The right-hand wall of a portable box for charged battery cells carries half its loaded weight, 45 N, and must let the box's floor slide out beneath it. Measure from the box's centreline, bottom and rear face.

The cells' space ends at x = 131, and the wall may reach 141. It stands between a rear wall, 8 thick, with M3 screws 40 and 140 up, and a front plane at 75. There a front bar takes an M4 screw 15 up, and a lid has magnets 55 and 92 up. The box's top is 205 up; M3 screws go through this wall into it at 200 up, 25 and 60 from the rear. The sliding floor is 3 thick, its upper face 5.5 up. It has a 4 mm hole at x = 136, 41.5 from the rear, where a press-in ball catch of 6.08 × 7 mm must hold it. The rear and front screws and the magnets centre on x = 136. Sixty a year.

The floor has to leave on this side, so the wall simply ends above it, 5.9 mm up, with 0.4 mm of play. The ball catch goes into that lower edge, in a 6 mm reamed hole 7 mm deep. The 6.08 mm catch holds there by its press fit, and its ball drops into the floor's hole.

The wall is 10 mm acetal, milled from sheet, 199 mm high and 67 mm deep. It uses the whole width allowed, because most of its threads lie in its edges: M3 behind, M4 and two M5 threads in front. The M5 ones hold threaded magnets that draw the lid shut, and they still leave 2.5 mm on each side.

The two screws into the top are countersunk in the outer face, so nothing catches when the box is set in its seat. Acetal insulates the charged cells and lets the floor slide under it dry.

CAD program (CadQuery, mm):

```python
"""Cassette right: the box's right-hand wall. x runs from the box's centreline, y up from its bottom, z forward from its rear face."""

import cadquery as cq

ROOM = 67
BACK_T = 8
ROOM_FRONT = BACK_T + ROOM
ROOM_MID = BACK_T + ROOM / 2
CASSETTE_W = 282
CASSETTE_H = 205
CASSETTE_T = 10
CASSETTE_SIDE_X = (CASSETTE_W - CASSETTE_T) / 2
CASSETTE_SCREWS = (40, 140)
CASSETTE_TIES = (25, 60)
SHUTTER_Y = 2.5
SHUTTER_T = 3
SHUTTER_PLAY = 0.4
SHUTTER_WAY = (SHUTTER_Y, SHUTTER_Y + SHUTTER_T + SHUTTER_PLAY)
PLUNGER_D = 6
PLUNGER_L = 7
LIP_SCREW_Y = 15
MAGNETS_Y = (55, 92)
PITCH = {3: 0.5, 4: 0.7, 5: 0.8, 6: 1, 8: 1.25, 10: 1.5, 12: 1.25}
CLEAR = {3: 3.4, 4: 4.5, 5: 5.5, 6: 6.6, 8: 9}
XP = (1, 0, 0)
YP = (0, 1, 0)
ZP = (0, 0, 1)
ZN = (0, 0, -1)


def spot(origin, z=ZP):
    """A workplane that looks out of a face, with its x axis up the wall."""
    return cq.Workplane(cq.Plane(origin=origin, xDir=YP, normal=z))


def tap(body, face, heights, m, depth):
    """A blind thread, with its core hole three pitches deeper."""
    points = [(y, 0) for y in heights]
    core = round(m - PITCH[m] + 0.01, 1)
    return (
        body.copyWorkplane(face).pushPoints(points).hole(m, depth)
        .copyWorkplane(face).pushPoints(points).hole(core, depth + 3 * PITCH[m])
    )


outer, inner = CASSETTE_W / 2, CASSETTE_W / 2 - CASSETTE_T
front = spot((CASSETTE_SIDE_X, 0, ROOM_FRONT))
rear = spot((CASSETTE_SIDE_X, 0, BACK_T), ZN)

side = (
    cq.Workplane("XY", origin=(inner, SHUTTER_WAY[1], BACK_T))
    .box(CASSETTE_T, CASSETTE_H - SHUTTER_WAY[1], ROOM, centered=False)
    .copyWorkplane(cq.Workplane("XZ", origin=(CASSETTE_SIDE_X, SHUTTER_WAY[1], ROOM_MID)))
    .pushPoints([(0, 0)])
    .hole(PLUNGER_D, PLUNGER_L)
)
side = tap(side, front, [LIP_SCREW_Y], 4, 15)
side = tap(side, rear, CASSETTE_SCREWS, 3, 10)
side = (
    side.copyWorkplane(spot((outer, 0, 0), XP))
    .pushPoints([(CASSETTE_H - CASSETTE_T / 2, z) for z in CASSETTE_TIES])
    .cskHole(CLEAR[3], 2.24 * 3, 90)  # ISO 10642
)
side = tap(side, front, MAGNETS_Y, 5, 10)

result = side
```
